Motor leads enter the palm of a prosthetic hand through slots in its aluminium frame. The slots are large because a plug of 7 × 2.8 mm has to pass them during assembly. Afterwards each must be closed round the leads.

- Slot: 8 × 4.6 mm, corner radius 1.55 mm, in metal 3.5 to 4 mm thick.
- Leads: six, 0.65 mm each. In most places they slide to and fro as the finger bends, and they arrive at an angle.
- In three of the five places the leads come down about 2.8 mm from the slot's middle, toward one end.
- The piece is threaded on before the plug is fitted.
- 1,500 a year; sweat and dust.

Sliding leads decide the bore: it must be smooth and have no edge at either end. I make it 2.9 mm at the waist and bell it toward 3.3 mm at both mouths, an arc of about 10 mm radius. The bundle, 1.95 mm across, moves freely in it.

A bell alone still has an edge at both ends. It leans out only 11° at the mouth, so it meets the flat end face in a sharp corner of about 101°, and leads that arrive more steeply than that chafe on it. So both mouths have a round of 0.4 mm, tangent to the bell and the end face. It opens them to almost 4 mm, which takes 0.33 mm of the 0.5 mm rim, and still draws out of the mould.

That double bell can't be drilled, but it moulds well. The two mould halves meet at the waist, and each draws out of its own mouth. PA6 is slippery and tough, and 1,500 a year justify a small tool.

The body is 7.7 × 4.3 × 4 mm, which leaves 0.15 mm for glue round the slot. The bore sits 1.7 mm off the middle, toward the leads. That is as far as it can go with 0.5 mm of wall left beside the bell; only the round thins it further, to 0.17 mm at the end face. The other end would be a solid lump, so a blind 2.4 mm hole, 2 mm deep, lightens it.

The model, in build123d:

```python
"""Grommet. Threaded onto the leads before their plug; they slide in its polished bore, which is belled to both ends and rounded at its mouths."""

from build123d import *

CUT = Mode.SUBTRACT
Z = Vector(0, 0, 1)
GLUE_GAP = 0.15
LEAD_SLOT = (8, 4.6)  # a drive's plug, 7 x 2.8, passes it; the grommet on its leads then shuts it
GROMMET_L, GROMMET_BORE, GROMMET_MOUTH, GROMMET_X, GROMMET_CORE = 4, 2.9, 3.3, -1.7, 2.4
GROMMET_ROUND = 0.4  # leads the bell over into the end face, so that slanting leads find no edge


def both(half):
    return -half, half


def rod(d, at, along, length, mode=Mode.ADD):
    with Locations(Plane(at, z_dir=along)):
        Cylinder(d / 2, length, align=(Align.CENTER, Align.CENTER, Align.MIN), mode=mode)


def hole(d, at, along, depth, lead_in=0.0):
    rod(d, at, along, depth, CUT)
    if lead_in:
        with Locations(Plane(at, z_dir=along)):
            Cone(d / 2 + lead_in, d / 2, lead_in, align=(Align.CENTER, Align.CENTER, Align.MIN), mode=CUT)


with BuildPart() as part:
    with BuildSketch():
        RectangleRounded(*(size - 2 * GLUE_GAP for size in LEAD_SLOT), 1.55)
    extrude(amount=GROMMET_L / 2, both=True)
    with BuildSketch(Plane.XZ):
        with BuildLine():
            low, high = ((GROMMET_X + GROMMET_MOUTH / 2, z) for z in both(GROMMET_L / 2))
            ThreePointArc(low, (GROMMET_X + GROMMET_BORE / 2, 0), high)
            Polyline(high, (GROMMET_X, high[1]), (GROMMET_X, low[1]), low)
        make_face()
    revolve(axis=Axis((GROMMET_X, 0, 0), Z), mode=CUT)
    fillet([e for e in part.edges().filter_by(GeomType.CIRCLE) if abs(e.radius - GROMMET_MOUTH / 2) < 0.01], GROMMET_ROUND)
    hole(GROMMET_CORE, (-GROMMET_X, 0, 0), -Z, GROMMET_L / 2)

result = part.part
```
